A ten-turn potentiometer hangs under a servo's output shaft. This part holds it in line with the shaft and keeps its body from turning. Positions are from the shaft's axis.
- Potentiometer, body below: pilot 10.32 across and 1.5 high, then a 3/8-32 thread. A toothed washer, 10.5 by 14, and a nut clamp it from above. A peg 1.6 across and 1.2 high stands at (0, 9.5).
- Four standoffs with M4 threads above, at (±12.5, ±17.5), 6 across flats.
- Three leads, 1.2 thick, rise from below at y = 22, x from -2.5 to 2.5.
- Torque on the body: 0.2 N m when the sensor is overrun.
- The servo also needs a circuit board from an outside supplier.
- 4,000 a year.

The load is tiny: 0.2 / 0.0095 = 21 N at the peg. Ordinary 1.6 mm FR4 is ample, and the supplier of the circuit board can drill and rout this plate in the same order, with no tooling.

The thickness also suits the clamping. The pilot is 1.5 high and stays just below the upper face of a plate of the nominal 1.6. FR4 commonly varies by 10%, so a plate can be 1.44 thick, with the pilot 0.06 proud. The washer's 10.5 bore clears the 10.32 pilot by only 0.09 a side, and on the 9.525 thread the washer can lie 0.49 off centre, so it can catch on a proud pilot and leave the plate poorly clamped. The order must therefore ask for a thickness of at least 1.52, 5% under the nominal. Then the pilot stays below the face, and the washer presses on the plate wherever it lies. A 10.4 hole centres the potentiometer, and a 1.7 hole takes the peg.

The plate is 35 x 58, with four 4.3 holes for M4 screws. A notch 16 wide and 10 deep in each short side starts at y = 19 and lets the three leads rise past the plate. The long sides have notches 21 wide and 5 deep, which leaves four ears round the screws. All corners have a 2.5 radius.

The part in CadQuery (millimetres):

```python
"""Sensor plate."""

import cadquery as cq

POST_PITCH = (25, 35)
POSTS = [(sx * POST_PITCH[0] / 2, sy * POST_PITCH[1] / 2) for sx in (-1, 1) for sy in (-1, 1)]
LAMINATE = 1.6
BOARD_SCREW_HOLE = 4.3
PLATE_L, PLATE_W, PLATE_R = 35, 58, 2.5
PLATE_SIDE_NOTCH, PLATE_END_NOTCH = (16, 10), (21, 5)  # width, depth
PLATE_POT_HOLE = 10.4  # takes the potentiometer's 10.32 pilot
POT_PEG_AT = (0, 9.5)
PLATE_PEG_HOLE = 1.7


def plate_blank():
    r = PLATE_R
    x, y = PLATE_L / 2, PLATE_W / 2
    side_x, side_y = PLATE_SIDE_NOTCH[0] / 2, y - PLATE_SIDE_NOTCH[1]
    end_x, end_y = x - PLATE_END_NOTCH[1], PLATE_END_NOTCH[0] / 2
    # one quarter, mirrored twice; the end notch is two radii deep, so its arcs meet
    return (
        cq.Workplane("XY")
        .lineTo(0, side_y)
        .lineTo(side_x - r, side_y)
        .tangentArcPoint((r, r))
        .lineTo(side_x, y - r)
        .tangentArcPoint((r, r))
        .lineTo(x - r, y)
        .tangentArcPoint((r, -r))
        .lineTo(x, end_y + r)
        .tangentArcPoint((-r, -r))
        .tangentArcPoint((-r, -r))
        .lineTo(end_x, 0)
        .close()
        .extrude(LAMINATE)
        .mirror("YZ", union=True)
        .mirror("XZ", union=True)
    )


plate = (
    plate_blank()
    .faces(">Z")
    .workplane(origin=(0, 0, 0))
    .hole(PLATE_POT_HOLE)
    .faces(">Z")
    .workplane(origin=(0, 0, 0))
    .pushPoints(POSTS)
    .hole(BOARD_SCREW_HOLE)
    .faces(">Z")
    .workplane(origin=(0, 0, 0))
    .pushPoints([POT_PEG_AT])
    .hole(PLATE_PEG_HOLE)
)

result = plate
```
